Inside a foam-bodied survey drone, one floor carries the battery and the camera's deck. It goes in before the body is closed, and stays there. Yearly need: 300.

Distances are aft of the nose, and from the centre line.

- Support: foam ribs 10 mm wide at 150, 233, 315, 400 and 463. The bay's walls stand 104 mm apart.
- Battery: 1.31 kg, 64 mm wide, from 110 to 275, held by two 20 mm straps at 205 and 256 that pass under the floor.
- A radio receiver, 40 x 9 mm, stands beside the pack at 248, 43 mm off centre.
- Deck: four posts with M3 threads, on 88 x 44 mm about 431.
- Lens: 40 mm across at 431, passing through the floor and swaying 2 mm.
- A pull-up of 4 g presses the battery down with 52 N.
- As light as possible.

Plywood 2 mm thick is light, takes screws under washers or heads, and glues to foam. The laser cuts outline and openings together, and varnish keeps damp out.

Width goes only where it is used. From 186 to 290 mm the floor is 100 mm wide, for the strap slots outside the pack and for the receiver. Elsewhere 58 mm is enough, 7 mm beyond the posts' centres.

The slots are 20.4 x 3 mm, close to the pack's sides, so the straps pull straight down. Three windows, 44 x 34 mm, save weight. Beside one, in the narrow part, 24 mm of wood is left. Between ribs 83 mm apart the battery puts 26 N on the floor: 26 × 83 / 8 = 270 N mm over 16 mm³, or 17 MPa, which plywood stands.

The lens gets a 46 mm hole, so it keeps 1 mm of air at full sway.

The model, in CadQuery:

```python
"""Bay floor."""

import cadquery as cq

SIDES = (-1, 1)
PLY = 2
BATTERY = (165, 64, 59)
STRAPS = (205, 256)
STRAP = (20, 1.5)
FLOOR_X, FLOOR_HALF, FLOOR_STEPS, DECK_HALF, FLOOR_WINDOWS = (124, 481), 50, (186, 290), 29, (174, 246, 316)
CAMERA_X = 431
LENS = (40, 11)
DECK_GRID = (88, 44)
LENS_PLAY = 2


def oblong(x0, x1, y0, y1, radius):
    """A rectangle of ply with round corners."""
    return (
        cq.Workplane("XY")
        .center((x0 + x1) / 2, (y0 + y1) / 2)
        .rect(x1 - x0, y1 - y0)
        .extrude(PLY)
        .edges("|Z")
        .fillet(radius)
    )


floor = oblong(*FLOOR_STEPS, -FLOOR_HALF, FLOOR_HALF, 8).union(oblong(*FLOOR_X, -DECK_HALF, DECK_HALF, 4))
floor = (
    floor.faces(">Z")
    .workplane(origin=(0, 0, PLY))
    .pushPoints([(x, s * (BATTERY[1] + STRAP[1]) / 2) for x in STRAPS for s in SIDES])
    .rect(STRAP[0] + 0.4, 3)
    .cutThruAll()
)
for x in FLOOR_WINDOWS:
    floor = floor.cut(oblong(x - 22, x + 22, -17, 17, 10))
floor = (
    floor.faces(">Z")
    .workplane(origin=(CAMERA_X, 0, PLY))
    .hole(LENS[0] + 2 * (LENS_PLAY + 1))
    .faces(">Z")
    .workplane(origin=(CAMERA_X, 0, PLY))
    .rarray(*DECK_GRID, 2, 2)
    .hole(3.4)
)

result = floor
```
